The lid of a motor's terminal box has to keep out coolant splash, and customers will open it several times. Please design the seal; 2,000 a year.

Both rims are pressed steel, so expect them to be a few tenths of a millimetre out of flat. Measured in the plane of the joint, the lower rim is 153.5 x 118.4 outside. Its flat is about 5 to 7 mm wide along the sides and widens at the corners, because the wall is well rounded there. Four standoffs, 7.1 across, stand on the rim at the corners of a 136 x 102 rectangle. They stop the lid 2.8 mm above the rim, and its M4 screws go into them.

The seal must stay on the lower half when the lid comes off. The lid is thin and would bow under a stiff seal.

Thin rims that are not quite flat need something soft, so I use closed-cell nitrile foam with an adhesive back, which keeps it on the lower rim. It is cut in one piece on a steel-rule die, so there is no joint to leak.

The standoffs fix the closed gap at 2.8 mm. Foam 4 mm thick is then squeezed by 30%, however hard the screws are turned. A few tenths of unevenness still leave it well compressed.

The outside is 151 x 117.4, just within the rim. The opening is 141 x 108, which gives a band about 5 mm wide along the sides. Its corners have a 26 mm radius, so the foam widens where the rim does. The four 7.1 holes fit round the standoffs there, with at least 3.3 mm of foam between each hole and the opening.

The part in build123d (millimetres):

```python
"""Lid gasket."""

from build123d import *

LID_SCREWS = (136, 102)
LID_GASKET, LID_GASKET_OPENING, LID_GASKET_T = (151, 117.4, 6), (141, 108, 26), 4  # foam, drawn free
STANDOFF_D = 7.1


def square(side, other=None):
    return [(a * side / 2, b * (other or side) / 2) for a, b in ((1, 1), (-1, 1), (-1, -1), (1, -1))]


with BuildPart() as gasket:
    with BuildSketch():
        RectangleRounded(*LID_GASKET)
        RectangleRounded(*LID_GASKET_OPENING, mode=Mode.SUBTRACT)
    extrude(amount=LID_GASKET_T)
    with Locations(*square(*LID_SCREWS)):
        Hole(STANDOFF_D / 2)

result = gasket.part
```
